Right elevator for a survey drone's stabiliser, 120 a year. It swings 25° up and down.

Datum: inner end of the hinge axis; x along the axis, which is 348 mm long.
- The stabiliser's upper face is 2.4 mm above the axis, and its edge is 0.8 mm ahead of it.
- The tail section's upper and lower faces are straight and close at 12.6°. They meet 33 mm behind the axis at the inner end and 24 mm at the outer.
- Four bought hinge points have round shanks of 2.5 mm that reach 8 mm behind the axis, at x = 22, 58, 154 and 245.
- A 2 mm thick horn stands down at x = 39. It is in line with the servo's arm, not square to the axis: seen from above it is turned by 4.6°, its rear toward the inner end. Its foot lies 6 to 24 mm behind the axis, and the push rod acts 21 mm below the axis.

The hinge torque is 0.3 N m, so the rod pushes with 14 N. Weight behind the hinge invites flutter. It is used in sun and drizzle.

Low weight behind the hinge decides the material. Solid cedar gives about 13 g, where the same solid in nylon would be near 37 g. It is routed, drilled and painted against wet.

The upper face continues the stabiliser's and starts 0.8 mm behind the axis. Below the axis the front is bevelled back at 31°, so at 25° down it still clears the fixed edge. The lower face is set 0.8 mm down, which leaves a trailing edge of that thickness instead of a splinter.

Each hinge shank has a 2.6 mm hole that reaches 8.5 mm behind the axis, with room for adhesive. Two of the four hinges stand within 20 mm of the horn, one on each side, where the rod's force comes in.

The horn's slot is 2.2 mm wide and opens downward. It stops 1.2 mm above the axis, so 1.2 mm of wood stays closed over it.

CAD program (build123d, mm):

```python
"""Elevator right."""

import math
from functools import cache
from itertools import accumulate
from typing import NamedTuple
from build123d import *

BOND = 0.15
PLY = 3
DRAFT = 3
STAB_WALL = 0.9
TAIL_SIDE = ((0, 0), (0.5, 1.25), (2, 2.4), (5, 3.55), (10, 4.7), (18, 5.6), (30, 6), (42, 5.8), (55, 4.95))
STAB_Z, STAB_MIDDLE, STAB_TIP, STAB_NOSE, STAB_TIP_NOSE, STAB_CHORD, STAB_TIP_CHORD = 249, 74, 423, -594, -622, 126, 61
ELEVATOR_LINE = ((76, -687), (STAB_TIP, -659))
ELEVATOR_HINGES = (98, 134, 230, 320)
HINGE_COVER = 2
ELEVATOR_COVER = 1.5
HINGE_GAP = 0.8
HINGE_D = 2.5
HINGE_SHANK = 8
NOSE_BEVEL = 31
EDGE_T = 0.8
HORN_R, HORN_T, HORN_FOOT, HORN_SEAT = 21, 2, (-24, -6), 1.2
ARM_R = 17
ARM_X = 4.1
BALL_OUT = 4
FRAME_X = (-33, 13)
ELEVATOR_RIB = 76.5


def tan(degrees):
    return math.tan(math.radians(degrees))


def solve(f, a, b):
    """Where f changes its sign between a and b."""
    rising = f(a) < 0
    for _ in range(32):
        mid = (a + b) / 2
        a, b = (mid, b) if (f(mid) < 0) == rising else (a, mid)
    return mid


def facing_up(face):
    return face if face.normal_at().Z > 0 else -face


@cache
def foil_curve(table):
    """A section's points with their directions and running lengths, for a chord of 100."""
    points = [Vector(-s, h) for s, h in table]
    runs = [0, *accumulate((b - a).length for a, b in zip(points, points[1:]))]
    ends = [Vector(0, math.copysign(1, table[1][1])), (Vector(-100, 0) - points[-1]).normalized()]
    curve = Edge.make_spline(points, ends, parameters=runs, scale=False)
    return points, [ends[0], *(curve.tangent_at(p) for p in points[1:-1]), ends[1]], runs


def foil_side(table, nose, chord, depth=0):
    """The curved front of one side as (y, z), depth under the paint, and the direction of the straight behind it."""
    points, ways, runs = foil_curve(table)
    side = math.copysign(1, table[1][1])
    spots = [Vector(nose, 0) + p * (chord / 100) + Vector(-w.Y, w.X) * (side * depth) for p, w in zip(points, ways)]
    return Edge.make_spline(spots, [ways[0] * ((spots[1] - spots[0]).length / runs[1]), ways[-1] * (chord / 100)], parameters=runs, scale=False), ways[-1]


def scaled(table, factor):
    return tuple((s, h * factor) for s, h in table)


def lines(*points):
    return [Edge.make_line(a, b) for a, b in zip(points, points[1:])]


def foil(upper, lower, nose, chord, depth=0, edge=0):
    """A whole section as (y, z); edge is the thickness of a blunt trailing edge."""
    (top, a), (bottom, b) = foil_side(upper, nose, chord, depth), foil_side(lower, nose, chord, depth)
    p, q = top @ 1, bottom @ 1
    tail = p + a * ((q - p).cross(b).Z / a.cross(b).Z)
    return facing_up(Face(Wire([top, *lines(p, *((tail + Vector(0, edge / 2), tail - Vector(0, edge / 2)) if edge else (tail,)), q), bottom])))


class Panel(NamedTuple):
    """A straight-tapered wing in its own frame: x along the span, y forward, z = 0 on the chords."""
    span: tuple
    nose: tuple
    chord: tuple
    tables: dict
    wall: float
    place: Location
    edge: float = 0

    def at(self, x):
        k = max(abs(x) - self.span[0], 0) / (self.span[1] - self.span[0])
        return self.nose[0] + (self.nose[1] - self.nose[0]) * k, self.chord[0] + (self.chord[1] - self.chord[0]) * k

    def tail(self, x):
        return self.at(x)[0] - self.at(x)[1]

    def slope(self, side):
        s, h = self.tables[side][-1]
        return h / (100 - s)

    def height(self, x, y, side, depth=0):
        curve, way = foil_side(self.tables[side], *self.at(x), depth)
        end = curve @ 1
        return end.Y + (y - end.X) * way.Y / way.X if y <= end.X else (curve @ solve(lambda t: (curve @ t).X - y, 0, 1)).Y

    def section(self, x, depth=0, edge=0):
        return foil(self.tables[1], self.tables[-1], *self.at(x), depth, edge)

    def core(self, x):
        """What fits between the skins."""
        return self.section(x, self.wall + BOND)

    def aft(self, x, side):
        """The direction of a skin behind its curved front."""
        return (Vector(self.tail(x), self.edge * (side > 0)) - foil_side(self.tables[side], *self.at(x))[0] @ 1).normalized()

    def half(self, x, side, depth=0, skirt=0):
        """One side of the section, down to the chord or to a skirt beyond it."""
        curve, way = foil_side(self.tables[side], *self.at(x), depth)[0], self.aft(x, side)
        tail = curve @ 1 + way * ((-side * skirt - (curve @ 1).Y) / way.Y)
        foot = [curve @ 0 + Vector(skirt * tan(DRAFT), -side * skirt)] if skirt else []
        return Face(Wire([curve, *lines(curve @ 1, tail, *foot, curve @ 0)]))

    def skin(self, x, side):
        (outer, _), (inner, _), way = *(foil_side(self.tables[side], *self.at(x), depth) for depth in (0, self.wall)), self.aft(x, side)
        blunt = [Vector(self.tail(x), self.edge)] if self.edge and side > 0 else []
        tails = [*blunt, Vector(self.tail(x), 0), inner @ 1 - way * ((inner @ 1).Y / way.Y)]
        return Face(Wire([outer, *lines(outer @ 1, *tails, inner @ 1), inner, *lines(inner @ 0, outer @ 0)]))


STAB = Panel((STAB_MIDDLE, STAB_TIP), (STAB_NOSE, STAB_TIP_NOSE), (STAB_CHORD, STAB_TIP_CHORD), {s: scaled(TAIL_SIDE, s) for s in (1, -1)}, STAB_WALL, Pos(0, 0, STAB_Z))


def spot(place, x=0, y=0, z=0):
    """A point of a frame, in the frame that this lies in."""
    return (place * Pos(x, y, z)).position


def way(place, x=0, y=0, z=0):
    return spot(place, x, y, z) - place.position


class Control(NamedTuple):
    """A control surface on its panel, hinged under the upper skin and worked by a servo on the other side."""
    panel: Panel
    line: tuple
    hinges: tuple
    servo: Location
    cover: float = HINGE_COVER

    @property
    def drop(self):
        return self.panel.wall + self.cover

    @property
    def frame(self):
        """x along the hinge, z square to the upper face."""
        slope, (x0, _), (x1, _) = self.panel.slope(1), *self.line
        up = Vector(slope * (self.panel.tail(x1) - self.panel.tail(x0)) / (x1 - x0), -slope, 1).normalized()
        a, b = (Vector(x, y, slope * (y - self.panel.tail(x)) - self.drop / up.Z) for x, y in self.line)
        return Plane(a, b - a, up).location

    def run(self, x):
        """How far along the hinge a place of the span lies."""
        return (x - self.line[0][0]) / way(self.frame, x=1).X

    def face(self, side, depth=0):
        """The plane of the upper or lower face, in the hinge's frame."""
        (x0, _), (x1, _) = self.line
        a, b, c = (spot(self.frame.inverse(), x, self.panel.tail(x) + y, self.panel.slope(side) * y - side * depth) for x, y in ((x0, 0), (x1, 0), (x0, 10)))
        return Plane(a, b - a, (b - a).cross(c - a))

    def level(self, side, x, y, depth=0):
        plane = self.face(side, depth)
        return plane.origin.Z - ((x - plane.origin.X) * plane.z_dir.X + (y - plane.origin.Y) * plane.z_dir.Y) / plane.z_dir.Z

    def edge(self, side, x, ahead=HINGE_GAP):
        """y and z where a skin meets the plane that lies so far ahead of the hinge."""
        a, b = (spot(self.frame, run, ahead, self.level(side, run, ahead)) for run in (0, 100))
        p = a + (b - a) * ((x - a.X) / (b.X - a.X))
        return p.Y, p.Z

    def ahead(self, x):
        """All that lies ahead of the hinge spar, as (y, z)."""
        a, b = (Vector(*self.edge(side, x, HINGE_GAP + PLY + BOND)) for side in (1, -1))
        a, b = a + (a - b), b + (b - a)
        return outline((a.X, a.Y), (b.X, b.Y), (b.X + 300, -40), (a.X + 300, 40), (a.X + 20, 40))

    @property
    def arm_ball(self):
        return self.servo * Pos(ARM_X + BALL_OUT, 0, -ARM_R)

    @property
    def horn(self):
        """The horn's place in the hinge's frame: it stands in line with the servo's arm."""
        run = solve(lambda run: spot(self.frame, run, 0, -HORN_R).X - self.arm_ball.position.X, 0, 500) - BALL_OUT - HORN_T / 2
        span = way(self.frame.inverse(), x=1)
        return Pos(round(run, 1), 0) * Rot(0, 0, round(math.degrees(math.atan2(span.Y, span.X)), 1))

    @property
    def horn_ball(self):
        return self.frame * self.horn * Pos(HORN_T / 2 + BALL_OUT, 0, -HORN_R)


def servo_bay(rib_x, y, z, tilt=0):
    """A servo's place, with its frame bonded to the outer face of a rib."""
    return Pos(rib_x + PLY / 2 + BOND - FRAME_X[0], y, z) * Rot(tilt, 0, 0)


ELEVATOR = Control(STAB, ELEVATOR_LINE, ELEVATOR_HINGES, servo_bay(ELEVATOR_RIB, -645, -3.9), ELEVATOR_COVER)
UP = (Align.CENTER, Align.CENTER, Align.MIN)


def outline(*points):
    """A flat face with these corners."""
    area = sum(a[0] * b[1] - a[1] * b[0] for a, b in zip(points, points[1:] + points[:1]))
    return Face(Wire.make_polygon(points if area > 0 else points[::-1]))


def surface_plan(control):
    """The corners of the upper face, in the hinge's frame."""
    back = control.frame.inverse()
    corners = [(x, y) for x, _ in control.line for y in (control.edge(1, x, -HINGE_GAP)[0], control.panel.tail(x))]
    a, b, c, d = (spot(back, x, y, control.panel.slope(1) * (y - control.panel.tail(x))) for x, y in corners)
    return [(v.X, v.Y) for v in (a, b, d, c)]


control = ELEVATOR

with BuildPart() as p:
    with BuildSketch(Plane.XY.offset(control.drop)):
        add(outline(*surface_plan(control)))
    extrude(amount=-20)
    split(bisect_by=control.face(-1, -EDGE_T))
    split(bisect_by=Plane((0, -HINGE_GAP, 0), z_dir=(0, -1, tan(NOSE_BEVEL))))
    with BuildSketch(Plane.XY.offset(HORN_SEAT)):
        with Locations(control.horn * Pos(0, sum(HORN_FOOT) / 2)):
            SlotCenterToCenter(HORN_FOOT[1] - HORN_FOOT[0], HORN_T + 0.2, rotation=90)
    extrude(amount=-20, mode=Mode.SUBTRACT)
    with Locations(*(Plane((control.run(x), 0, 0), z_dir=(0, -1, 0)) for x in control.hinges)):
        Cylinder(HINGE_D / 2 + 0.05, HINGE_SHANK + 0.5, align=UP, mode=Mode.SUBTRACT)

result = p.part
```
